- Job: when a user pushes it with a finger, it draws a locking pin out of a prosthetic hand's wrist.
- Datum: x along the wrist axle, z up from the stand's underside. The push comes from the left, at z 30, and goes toward +x for 7.5 mm.
- The stand's outer face is at x −21. The button must still stand at least 5 mm proud when pushed.
- Locking pin: on the far side, 4.95 mm across, along x at z 33, with a 2 mm cross dowel at x 9 that reaches down to z 25.
- Between them swings the hand's tongue, from x −8 to 3.7, down to z 28.9.
- Return spring: 3.8 mm inside, 16 mm long when fitted, far end at x 13, z 20.5. It pushes with 3 N at rest and 8 N at full travel.
- The stand can give it room 10 mm wide and down to z 15.
- Ten a year, indoors.

A straight rod from button to pin would run into the tongue, so the bolt is cranked. The peg enters at z 30, a 2.5 mm thick web goes down, and a bar passes under the tongue with its top at z 28.3, 0.6 mm clear. At full push the web stops 0.5 mm short of the tongue's side.

One powder print in PA12 gives peg, web and bar together. Loads are a finger's push and 8 N of spring, so a 5 × 6.4 mm bar is ample. Milled from solid, the same shape would waste most of its block.

The peg is 5.5 mm across and ends at x −36: 15 mm proud, and 7.5 mm when pushed. Its end is chamfered 0.4 mm. The bar ends at x 11.5, just past the dowel, which sits in a drilled 2.1 mm hole 3.3 mm deep. The spring is centred on a 3.2 mm spigot, 3 mm long, on a block below the bar.

The part in build123d (millimetres):

```python
"""Wrist bolt. A push on the peg draws the lock pin out of the tongue."""

from build123d import *

GAP = 0.3
PEG_D, PEG_Z, PEG_X = 5.5, 30, -36
BOLT_W, CRANK_X, BAR_Z, BAR_END, BOLT_LOW, SPRING_X, SPRING_Z = 6.4, (-18.5, -16), (23.3, 28.3), 11.5, 17.8, -3, 20.5  # from the peg, under the tongue, to the pin
LINK, LINK_X, LINK_Z = dict(d=2, hole=2.1, length=10), 9, 25  # the dowel between bolt and pin
UP = (Align.CENTER, Align.CENTER, Align.MIN)
CUT = Mode.SUBTRACT
X, Y, Z = Vector(1, 0, 0), Vector(0, 1, 0), Vector(0, 0, 1)


def outline(plane, points):
    """A polygon; a third number rounds that corner."""
    with BuildSketch(plane) as sketch:
        Polygon(*[p[:2] for p in points], align=None)
        for u, v, r in (p for p in points if len(p) > 2):
            fillet(sketch.vertices().sort_by_distance((u, v, 0))[0], r)
    return sketch.sketch


def along_y(points, y0, y1, mode=Mode.ADD):
    extrude(outline(Plane.XZ.offset(-y0), points), y1 - y0, dir=Y, mode=mode)


def boss(at, direction, d, length, mode=Mode.ADD):
    with Locations(Plane(at, z_dir=direction)):
        Cylinder(d / 2, length, align=UP, mode=mode)


def hole(at, direction, d, depth):
    boss(at, direction, d, depth, CUT)


(left, right), top = CRANK_X, PEG_Z + PEG_D / 2 + GAP
with BuildPart() as bolt:
    boss((PEG_X, 0, PEG_Z), X, PEG_D, left - PEG_X)
    chamfer(bolt.edges().group_by(Axis.X)[0], 0.4)
    # The bar under the tongue, the spring's spigot and the dowel's hole
    along_y([(left, top), (right, top), (right, BAR_Z[1]), (BAR_END, BAR_Z[1]), (BAR_END, BAR_Z[0]), (SPRING_X, BAR_Z[0]), (SPRING_X, BOLT_LOW), (left, BOLT_LOW)], -BOLT_W / 2, BOLT_W / 2)
    boss((SPRING_X, 0, SPRING_Z), X, 3.2, 3)
    hole((LINK_X, 0, LINK_Z), Z, LINK["hole"], LINK["length"])

result = bolt.part
```
